Two M12 proximity switches report when a robot's lift crank reaches either end of its half turn; this part holds them. The crank's axis lies level, 47.4 mm above three machined rails on the chassis. The switches point along that axis at the passing head of the crank pin. One is centred 17.3 mm to the rear of the axis and 10 mm above it, the other 17.3 mm to the front and 10 mm below. Their faces must stand about 2 mm from the plane of the pin's head. Two M5 threads lie in the middle rail, directly below the axis, 26 and 40 mm from that plane. The switches are 40 mm long and have lock nuts 17 mm across flats. Indoors; 1,500 a year.

The switches are light and touch nothing, so the bracket only has to keep its shape: one piece of 1.9 mm DC01 sheet with a single bend, zinc-coated.

The upright stands 12 mm behind the pin head's plane, where each switch is gripped between two nuts. Its thread then allows the 2 mm gap to be set without shims. The foot turns away from the crank, so both screws stay clear of the moving pin and can be reached from above.

Switch holes are 12.4 mm and foot holes 6 mm for M5, which leaves some room to line up. The sheet is 65 mm wide and 74 mm high, so every nut bears on metal all round. All holes are cut by the laser with the outline, so the two switches keep their spacing from piece to piece.

CAD program (FreeCAD, mm):

```python
"""Limit bracket, drawn where it stands in the robot: z = 0 is the floor and -Y is forward.
The rails' tops lie at z = 45, the crank's axis at y = -318.8 and z = 92.4, and the plane of the pin's head at x = -83; the switches look along +X."""

import math
import FreeCAD as App
import Part
from FreeCAD import Vector

SIDES = (1, -1)


def polar(r, angle, centre=(0, 0)):
    return centre[0] + r * math.cos(math.radians(angle)), centre[1] + r * math.sin(math.radians(angle))


THIN = 1.9
AXLE = 90
STROKE = 60
ARM = 65
ROD = 95
THROW = 30
SWING = math.degrees(math.asin(STROKE / 2 / ARM))
REACH = math.sqrt(ARM ** 2 - (STROKE / 2) ** 2)
FRAME_PIN_Y, LEVER_ANGLE = 150, 120
SHAFTS = [(way * FRAME_PIN_Y - REACH, AXLE) for way in (-1, 1)]
LEVER_PIN = polar(ARM, LEVER_ANGLE - SWING, SHAFTS[0])
CRANK_ANGLE = LEVER_ANGLE - 90  # crank and rod lie in line: the lower dead centre
CRANK_PIN = polar(-ROD, CRANK_ANGLE, LEVER_PIN)
CRANK = polar(-THROW, CRANK_ANGLE, CRANK_PIN)
LIMIT_X, LIMIT_FOOT = -97, [(x, CRANK[0]) for x in (-109, -123)]
LIMITS = [polar(way * (THROW - 10), CRANK_ANGLE, CRANK) for way in SIDES]  # they see the rim of the crank pin's head
PAD = 45


def drilled(shape, points, normal, d, depth):
    """Holes into the face that the points lie on."""
    return shape.cut([Part.makeCylinder(d / 2, depth + 0.5, p - normal * depth, normal) for p in points])


def folded(left, right, low, high, start, end, t):
    """Sheet bent from a foot up into a wall, from start to end along Y; right and low are its outer faces."""
    inner, outer = t, 2 * t
    centre = (right - outer, low + outer)

    def at(x, z):
        return Vector(x, start, z)

    def bend(r, *angles):
        return Part.Arc(*[at(*polar(r, angle, centre)) for angle in angles]).toShape()

    foot = Part.makePolygon([at(centre[0], low + t), at(left, low + t), at(left, low), at(centre[0], low)])
    wall = Part.makePolygon([at(right, centre[1]), at(right, high), at(right - t, high), at(right - t, centre[1])])
    profile = Part.Wire(foot.Edges + [bend(outer, -90, -45, 0)] + wall.Edges + [bend(inner, 0, -45, -90)])
    return Part.Face(profile).extrude(Vector(0, end - start, 0))


ys = [y for y, _ in LIMITS]
bracket = folded(LIMIT_X - 34, LIMIT_X + THIN, PAD, 119, min(ys) - 15, max(ys) + 15, THIN)
bracket = drilled(bracket, [Vector(LIMIT_X + THIN, y, z) for y, z in LIMITS], Vector(1, 0, 0), 12.4, THIN)
bracket = drilled(bracket, [Vector(x, y, PAD + THIN) for x, y in LIMIT_FOOT], Vector(0, 0, 1), 6, THIN)

result = bracket
Part.show(result)
```
